An electric actuator shifts each track's wheel beam fore and aft. This post joins the actuator's rod eye to the beam.

Measure from the beam's outer face. The beam is aluminium 6061-T6, 20 mm thick, and has a 16.5 mm hole for the post. The rod eye has a 16 mm bore and is 28 mm wide, and its middle runs 39 mm out from that face. It must turn freely by a few degrees and must not come off. Behind the beam's inner face there are 26 mm to the hull's side, which the beam passes as it moves.

The actuator pushes and pulls with 3,500 N, square to the post. Mud and water reach everything here, and squads must be able to take the eye off from outside with hand tools. Fifty a year.

The post is a cantilever with its load 39 mm out, so the joint at the beam matters most. I turn it in one piece from 42CrMo4 and zinc it against the wet.

A 32 mm shoulder sits on the beam, and an M16 thread goes through to a nut. The load tilts the post with 3,500 × 39 = 137 N m. The shoulder bears on 590 mm² round the hole, with a section modulus of 2,990 mm³. To keep all of it seated, the nut must pull with more than 137,000 × 590 / 2,990 = 27 kN. That is 203 MPa in the 13 mm relief behind the thread, which 42CrMo4 carries easily. Tighten the nut to 120 N m, which gives about 120 / (0.2 × 0.016) = 37.5 kN. This presses on the beam with some 200 MPa under the nut, and the aluminium yields at about 270 MPa, so the 200 N m that is usual for a steel M16 joint is too much here. The thread ends 15.5 mm behind the beam, within the 26 mm there.

The shoulder is 24.8 mm long and the journal 28.4 mm, which leaves the eye 0.4 mm of end play. The journal is 15.95 mm across. At its root the stress is 3,500 × 14.2 / 398 = 125 MPa. An M8 thread in its end takes a screw and a large washer, which come off from outside.

CAD program (FreeCAD, mm):

```python
"""Beam eye post."""

import FreeCAD as App
import Part
from FreeCAD import Vector

RUN = 0.05  # running clearance, taken off the shaft
LEAD_IN = 0.5
EYE, EYE_W = 16, 28  # actuator eyes
NUT_ROOM = 15.5  # ISO 4032 M16
TRACK_Y = 300
BEAM_T = 20
BEAM_Y = 241
AXLE_Y = BEAM_Y + BEAM_T


def turned(*corners):
    """Revolves corners (diameter, z) about z."""
    points = [Vector(d / 2, 0, z) for d, z in corners]
    profile = Part.Face(Part.makePolygon(points + points[:1]))
    return profile.revolve(Vector(0, 0, 0), Vector(0, 0, 1), 360)


def shaft(start, *steps):
    """A stepped round from z = start: (diameter, z of its end), with a lead-in at both ends."""
    corners = [(0, start), (steps[0][0] - 2 * LEAD_IN, start)]
    begin = start + LEAD_IN
    for d, z in steps[:-1]:
        corners += [(d, begin), (d, z)]
        begin = z
    d, end = steps[-1]
    corners += [(d, begin), (d, end - LEAD_IN), (d - 2 * LEAD_IN, end), (0, end)]
    return turned(*corners)


grip = BEAM_T
reach = TRACK_Y - EYE_W / 2 - 0.2 - AXLE_Y
top = reach + EYE_W + 0.4

part = shaft(-grip - NUT_ROOM, (16, -4), (13, 0), (32, reach), (EYE - RUN, top))
part = part.cut(Part.makeCylinder(8 / 2, top - (reach + 6), Vector(0, 0, reach + 6)))

result = part
Part.show(result)
```
